Needed: the front half of the cover between a robot's hips and chest, 50 a year. It turns with the torso. Heights z are from the floor; the front is at -y.

- The torso's frame plate has its front face at y = -61 and is 6 mm thick. M4 × 12 screws come through it from behind at (x, z) = (±48, 1035) and (±54, 1125).
- A belly plate in front stands on two 13 mm posts at x = 0. One passes through this cover at z = 1085, the other over its top edge at z = 1173.
- The hip cover below is still while this turns; its top is at z = 960.
- The chest covers overlap it from z = 1113 up. Their inside is 129 mm from the middle there.
- The rear half meets it in the plane y = -4.
- It should show a belt with a buckle and take light knocks.

The screws come from behind, so the cover needs threads on its inner side. I print it in resin with four posts, 13 mm across, that run from the wall back to the frame plate. Brass M4 inserts are set in their ends with epoxy, as resin doesn't melt. Each screw reaches 6 mm into its insert.

The wall is 2.5 mm. The shell starts at z = 962, 2 mm above the hip cover, and ends at 1166, well up behind the chest and 0.5 mm under the belly plate's upper post. At the overlap it is 122 mm from the middle, so it clears the chest's inside by 7 mm.

The belt is a groove 12 mm high and 2 mm deep, with a buckle frame of 92 by 30 mm. Behind it the wall is 2 mm thicker, so the full 2.5 mm remains under the groove. A shallow flute, 0.8 mm deep, slants down each flank. The belly plate's lower post passes through a 15 mm hole. The shell is sanded and painted.

CAD program (FreeCAD, mm):

```python
"""Waist front shell."""

import math

import FreeCAD as App
import Part
from FreeCAD import Vector

SEAM = 0.6
GLUE_LINE = 0.15
INSERT_LENGTH = {3: 5, 4: 6}
WALL = 2.5
WAIST_ROWS = [(962, 101, -78, 76, 3.2), (976, 110, -95, 87, 3.4), (994, 117, -105, 93, 3.6), (1050, 119, -104, 94, 3.6), (1110, 122, -105, 95, 3.6), (1166, 124, -107, 96, 3.6)]
FRAME_Y = 55
FRAME_PLATE = 6
WAIST_SCREWS = [(-48, 1035), (48, 1035), (-54, 1125), (54, 1125)]
BELLY_SCREWS = [(0, 1085), (0, 1173)]
SPLIT_Y = -4
BELT_Z, BELT, BELT_DEPTH, BUCKLE = 992, 12, 2, (92, 30)
FLANK_FLUTE, FLUTE_DEPTH = [(-92, 988), (-85, 988), (-69, 1046, 200), (-31, 1130), (-55, 1130), (-81, 1046, 200)], 0.8  # seen from the side
PY = Vector(0, 1, 0)


def at_y(points, y):
    return [Vector(x, y, z) for x, z in points]


def rods(points, along, d, length):
    return [Part.makeCylinder(d / 2, length, p, along) for p in points]


def outline(points):
    """A polygon in the YZ plane, from a sharp first corner; a point's third number is its own radius."""
    corners = [Vector(0, p[0], p[1]) for p in points]
    edges, at = [], corners[0]
    for i in range(1, len(points)):
        p, own = corners[i], points[i][2:]
        if own:
            r = own[0]
            u = corners[i - 1] - p
            v = corners[(i + 1) % len(corners)] - p
            u, v = u / u.Length, v / v.Length
            half_turn = (math.pi - u.getAngle(v)) / 2
            reach = r * math.tan(half_turn)
            middle = p + (u + v) / (u + v).Length * (r / math.cos(half_turn) - r)
            edges.append(Part.makeLine(at, p + u * reach))
            edges.append(Part.Arc(p + u * reach, middle, p + v * reach).toShape())
            at = p + v * reach
        else:
            edges.append(Part.makeLine(at, p))
            at = p
    edges.append(Part.makeLine(at, corners[0]))
    return Part.Face(Part.Wire(edges))


def insert_seats(points, along, size):
    """The knurled inserts are set in epoxy, as resin doesn't melt."""
    return rods(points, along, size + 1 + GLUE_LINE, INSERT_LENGTH[size] + 3)


def section(z, half, front, back, n):
    """24 points at even steps round the outline at height z. n: 2 an ellipse, 3 full, 6 nearly square."""
    mid, halves = (front + back) / 2, []
    for high in (back - mid, front - mid):
        turns = [k * math.pi / 400 for k in range(201)]
        fine = [Vector(half * math.cos(t) ** (2 / n), mid + high * math.sin(t) ** (2 / n), z) for t in turns]
        run = [0.0]
        for a, b in zip(fine, fine[1:]):
            run.append(run[-1] + (b - a).Length)
        quarter = []
        for k in range(6):
            s = run[-1] * k / 6
            i = max(j for j in range(200) if run[j] <= s)
            quarter.append(fine[i] + (fine[i + 1] - fine[i]) * ((s - run[i]) / (run[i + 1] - run[i])))
        halves.append([*quarter, Vector(0, mid + high, z), *(Vector(-p.x, p.y, z) for p in reversed(quarter))])
    return halves[0] + halves[1][-2:0:-1]


def spline(points, start, end):
    """A cubic curve through the points at parameters 0, 1, 2..., with the given slopes at its ends."""
    last = len(points) - 1
    slopes = [start] + [Vector()] * (last - 1) + [end]
    for _ in range(30):  # settles on the slopes that keep the curvature continuous
        for i in range(1, last):
            slopes[i] = ((points[i + 1] - points[i - 1]) * 3 - slopes[i - 1] - slopes[i + 1]) / 4
    poles = [points[0], points[0] + start / 3]
    poles += [points[i] * 2 - points[i + 1] + (slopes[i] * 2 + slopes[i + 1]) / 3 for i in range(1, last)]
    poles += [points[last] - end / 3, points[last]]
    curve = Part.BSplineCurve()
    curve.buildFromPolesMultsKnots(poles, [4] + [1] * (last - 1) + [4], [float(i) for i in range(last + 1)], False, 3)
    return curve.toShape()


def section_wire(points):
    """The closed curve through a section's points."""
    edges = []
    for way, half in ((1, points[:13]), (-1, points[:1] + points[:11:-1])):
        slope = PY * (way * (half[1] - half[0]).Length)
        edges.append(spline(half, slope, slope * -1))
    return Part.Wire(edges)


def inside(grid, wall):
    """The sections moved in by the wall, square to the skin. At the open ends the room runs 1 past them."""
    room = []
    for i, row in enumerate(grid):
        below, above, points = grid[max(i - 1, 0)], grid[min(i + 1, len(grid) - 1)], []
        for k, p in enumerate(row):
            up = above[k] - below[k]
            out = (row[(k + 1) % 24] - row[k - 1]).cross(up)
            q = p - out / out.Length * wall
            if i in (0, len(grid) - 1):
                way = 1 if i else -1
                q = q + up * ((p.z + way - q.z) / up.z)
            points.append(q)
        room.append(points)
    return room


def even(rows):
    """Rows at even steps, on curves that pass through the given ones and never overshoot them."""
    steps = [math.hypot(b[0] - a[0], max(abs(v - u) for u, v in zip(a[1:4], b[1:4]))) for a, b in zip(rows, rows[1:])]
    rates = [[(v - u) / h for u, v in zip(a, b)] for a, b, h in zip(rows, rows[1:], steps)]
    slopes = [rates[0], *([2 * p * q / (p + q) if p * q > 0 else 0 for p, q in zip(a, b)] for a, b in zip(rates, rates[1:])), rates[-1]]
    out, count = [], min(max(round(sum(steps) / 11), 20), 36)
    for i in range(count):
        s, k = i * sum(steps) / (count - 1), 0
        while k < len(steps) - 1 and s > steps[k]:
            s, k = s - steps[k], k + 1
        t, h = s / steps[k], steps[k]
        out.append([(1 + 2 * t) * (1 - t) ** 2 * a + t * (1 - t) ** 2 * h * p + t * t * (3 - 2 * t) * b + t * t * (t - 1) * h * q
                    for a, b, p, q in zip(rows[k], rows[k + 1], slopes[k], slopes[k + 1])])
    return out


def body(rows, wall=0.0):
    """A smooth solid up through the rows; with wall, the room inside it."""
    grid = [section(*row) for row in even(rows)]
    wires = [section_wire(points) for points in (inside(grid, wall) if wall else grid)]
    return Part.makeLoft(wires, True, False, False, 8)


def waist_skin(wall=0.0):
    return body(WAIST_ROWS, wall)


def buckle_block(width, height, radius):
    """A block along Y with rounded corners, centred on the buckle."""
    block = Part.makeBox(width, 300, height, Vector(-width / 2, -150, BELT_Z - height / 2))
    return block.makeFillet(radius, [e for e in block.Edges if e.BoundBox.YLength > 1])


SHELL_SEAT = FRAME_Y + FRAME_PLATE

# A shell; the screw bosses stand in the room and grow into the wall.
seats = at_y(WAIST_SCREWS, -SHELL_SEAT)
backing = Part.makeBox(400, 400, BUCKLE[1] + 2 * WALL, Vector(-200, -200, BELT_Z - BUCKLE[1] / 2 - WALL)).cut(waist_skin(WALL + BELT_DEPTH))
room = waist_skin(WALL).cut(backing).cut(rods(seats, -PY, 13, 90))
shell = waist_skin().cut(room)

# Keeps what lies before the seam.
shell = shell.common(Part.makeBox(800, 400 - SEAM / 2, 4000, Vector(-400, SPLIT_Y - 400, -2000)))

# the belt is a sunk band, which frames a buckle at the front
groove = Part.makeBox(300, 300, BELT, Vector(-150, -150, BELT_Z - BELT))
groove = groove.fuse(buckle_block(*BUCKLE, 9)).removeSplitter()
groove = groove.cut(buckle_block(*(size - 8 for size in BUCKLE), 5))
shell = shell.cut(groove.cut(waist_skin(BELT_DEPTH)))

shell = shell.cut(insert_seats(seats, -PY, 4))
shell = shell.cut(rods(at_y(BELLY_SCREWS[:1], 0), -PY, 15, 150))

# one slants down each flank to the belt
flutes = outline(FLANK_FLUTE).translated(Vector(-150, 0, 0)).extrude(Vector(300, 0, 0))
shell = shell.cut(flutes.cut(waist_skin(FLUTE_DEPTH)))

result = shell
Part.show(result)
```
